When a plug switch is pushed onto a live busway, its earth has to connect before its phases. This spring makes that contact and centres the plug.
- Busway: an earthed housing 190 mm wide. Its flanks, 32 mm deep, are the contact faces.
- Mounting: a flat upright steel face, 47 mm in front of the housing's face when the plug is home. Two M6 screws, 76 mm to each side of the centre.
- Timing: the phases can touch 23 mm before home. Earth must lead them by at least 3 mm.
- The plug may arrive up to 4 mm off centre.
- Room: from 46 mm below the screws, where a moulded base lies, to 10 mm above them.
- It must keep its grip after repeated fitting. Indoors, up to 40 °C. 1,000 a year.

The part must conduct, resist rust and spring back, so it is 2 mm phosphor bronze, laser cut, bent and tinned.

It is a wide U. The web takes the two screws, and the legs reach back along the housing's flanks. Each leg pinches in to a contact point 21 mm behind the housing's face, well within the 32 mm flank. Beyond it the tips flare out, about 4 mm clear of the flank, to catch a plug that arrives off centre. The flare meets the housing 28 mm before home, 5 mm ahead of the phases.

With the plug centred, the housing spreads each leg by 3.9 mm over a free length of 62 mm. The stress is about 3 x 110,000 x 3.9 x 2 / (2 x 62²) = 335 N/mm². Hard phosphor bronze springs back from that; half-hard copper would stay bent. A plug held 4 mm off centre would about double the stress on one side, so that is to be tested.

A slot splits each leg into two fingers 16 mm wide, so each finds its own contact.

The model, in OpenSCAD:

```openscad
// Earth spring. Drawn free. The housing spreads two fingers a side by 4, which centre and earth the plug before its phases connect.
// z is up and y runs back toward the busway. The mounting face is at y = 490, the housing's face at y = 537 and the screws at z = 490.

$fn = 96;

T = 2;
R = 4;
HALF = 250;
CLEAR = 6.6;
HANGER_W = 190;
HANGER_T = 3;
HANGER_Y = 484;
CHANNEL_TOP = 502;
CHANNEL_SCREWS = both([76], [490]);

// A pattern that is mirrored about x = 0.
function both(xs, ys) = [for (s = [1, -1], x = xs, y = ys) [s * x, y]];

function heading(a, b) = atan2(b.y - a.y, b.x - a.x);
function left(angle) = [-sin(angle), cos(angle)];

// Points of a bend of radius r at corner b, moved to the left by shift.
function bend(a, b, c, r, shift) =
    let (
        u = (b - a) / norm(b - a),
        v = (c - b) / norm(c - b),
        start = heading(a, b),
        turn = atan2(u.x * v.y - u.y * v.x, u * v),
        side = sign(turn),
        centre = b - u * r * tan(abs(turn) / 2) + side * r * left(start),
        steps = ceil($fn / 4)
    )
    [for (k = [0 : steps]) centre + (shift - side * r) * left(start + turn * k / steps)];

// One side of the sheet along its middle line.
function side_line(middle, r, shift) =
    let (n = len(middle) - 1)
    [
        middle[0] + shift * left(heading(middle[0], middle[1])),
        for (i = [1 : n - 1]) each bend(middle[i - 1], middle[i], middle[i + 1], r, shift),
        middle[n] + shift * left(heading(middle[n - 1], middle[n]))
    ];

// Sheet that is bent along a middle line, from start to end along z.
module bent(middle, start, end, t = T, r = R) {
    one = side_line(middle, r + t / 2, t / 2);
    other = side_line(middle, r + t / 2, -t / 2);
    translate([0, 0, start])
        linear_extrude(height = end - start)
            polygon(concat(one, [for (i = [len(other) - 1 : -1 : 0]) other[i]]));
}

// Holes along y that reach depth / 2 to each side of the XZ plane.
module holes(points, d, depth = 1200) {
    for (p = points)
        translate([p.x, 0, p.y])
            rotate([90, 0, 0])
                cylinder(d = d, h = depth, center = true);
}

module block(xs, ys, zs) {
    translate([min(xs), min(ys), min(zs)])
        cube([abs(xs[1] - xs[0]), abs(ys[1] - ys[0]), abs(zs[1] - zs[0])]);
}

x = (HANGER_W + T) / 2;
y = HANGER_Y + 2 * HANGER_T + T / 2;
leg = [[x, y], [x, 546], [x - 4.5, 559], [x + 4, 570]];

difference() {
    bent(concat([for (i = [len(leg) - 1 : -1 : 0]) [-leg[i].x, leg[i].y]], leg), 450, CHANNEL_TOP - 5);
    block([-HALF, HALF], [508, 580], [484, CHANNEL_TOP]);
    block([-HALF, HALF], [508, 580], [466, 468]);
    holes(CHANNEL_SCREWS, CLEAR);
}
```
